Two infrared distance sensors at the very front of a hospital robot look ahead through slots in its skirt. Each slot needs a closure that hides the sensor and passes its beam.

Requirements:
- slot 18 x 34 mm with 3 mm corner radii, through a 3 mm plastic wall and on into a sensor rack bonded behind it;
- the sensor is held by the rack, so this part carries nothing;
- the beam crosses at about 40 degrees to the slot's axis and must not be bent;
- put in from outside and bonded, tight against wiping with disinfectant;
- 200 a year.

A flat pane is enough, since the rack holds the sensor. Its parallel faces matter: a beam at 40 degrees is shifted a little sideways, but leaves in the direction in which it entered. A moulded, curved front would bend it.

At 200 a year a mould isn't worth having, so the pane is laser cut from infrared-passing acrylic sheet, which looks black. Acrylic cuts with a clean edge, but the laser leaves stress in it, and adhesive or the alcohol in a disinfectant would then craze it. So the panes are annealed after cutting, two hours at 80 °C and cooled slowly, before they are bonded.

It measures 33.7 x 17.7 mm with 3 mm corners, which leaves 0.15 mm all round for adhesive. The 3 mm thickness gives the bond a deep edge to hold, because there is no flange behind the wall.

The part in CadQuery (millimetres):

```python
"""Nose window."""

import cadquery as cq

WALL = 3
SLOT_W = 18
SLOT_H = 34
SLOT_R = 3


def pane(width):
    return (
        cq.Workplane("XY")
        .workplane(offset=-WALL)
        .rect(width - 0.3, SLOT_H - 0.3)
        .extrude(WALL)
        .edges("|Z")
        .fillet(SLOT_R)
    )


result = pane(SLOT_W)
```
